A sampling lance, 24 mm across at its thickest, lies stowed across the flat transom of a small boat, its axis 70 mm off the surface; pushed from astern with 45 N it can break off and strike the 2.9 mm plastic shell, which needs a shield there. Taking the lower edge of the deck's skirt as datum, the lance's axis runs 24 mm below it, measured along the transom, and along the lance the free surface is 190 mm long, between the lance's housing and its keeper. The place is wet, sunny and often brackish, the inside of the transom can be reached during building, and 150 are needed a year.

The shield only has to spread a light blow, so a flat plate of 2 mm aluminium 5052 is enough, cut from sheet and powder-coated against brackish water.

Its length is 188 mm, which fills the free surface with 1 mm to spare at each end. Its height is 40 mm. Set 2 mm under the skirt, it covers from 2 to 42 mm below that edge, while the lance lies between 12 and 36 mm, so there is a margin above and below.

Four M4 screws on 150 × 24 mm go through the transom to nuts inside, in 4.5 mm holes that forgive the drilling of a formed shell. A thread-sealing washer under each nut keeps water out of the hull. The corners have a 3 mm radius, so they do not catch a hand or a hose.

The model, in OpenSCAD:

```openscad
// Stern plate: x runs along the lance, y up the transom, z aft from the plate's back.
// The origin is the plate's middle, 22 below the lower edge of the deck's skirt.

$fn = 96;

eps = 0.01;
clearance_4 = 4.5;
plate_size = [188, 40, 2];
plate_radius = 3;
plate_pitch = [150, 24];
sides = [-1, 1];  // port, starboard

module grid(pitch) {
    for (s = sides, v = sides)
        translate([s * pitch[0] / 2, v * pitch[1] / 2])
            children();
}

module plate() {
    difference() {
        linear_extrude(plate_size[2])
            offset(r = plate_radius)
                square([plate_size[0] - 2 * plate_radius, plate_size[1] - 2 * plate_radius], center = true);
        grid(plate_pitch)
            translate([0, 0, -eps])
                cylinder(d = clearance_4, h = plate_size[2] + 2 * eps);
    }
}

plate();
```
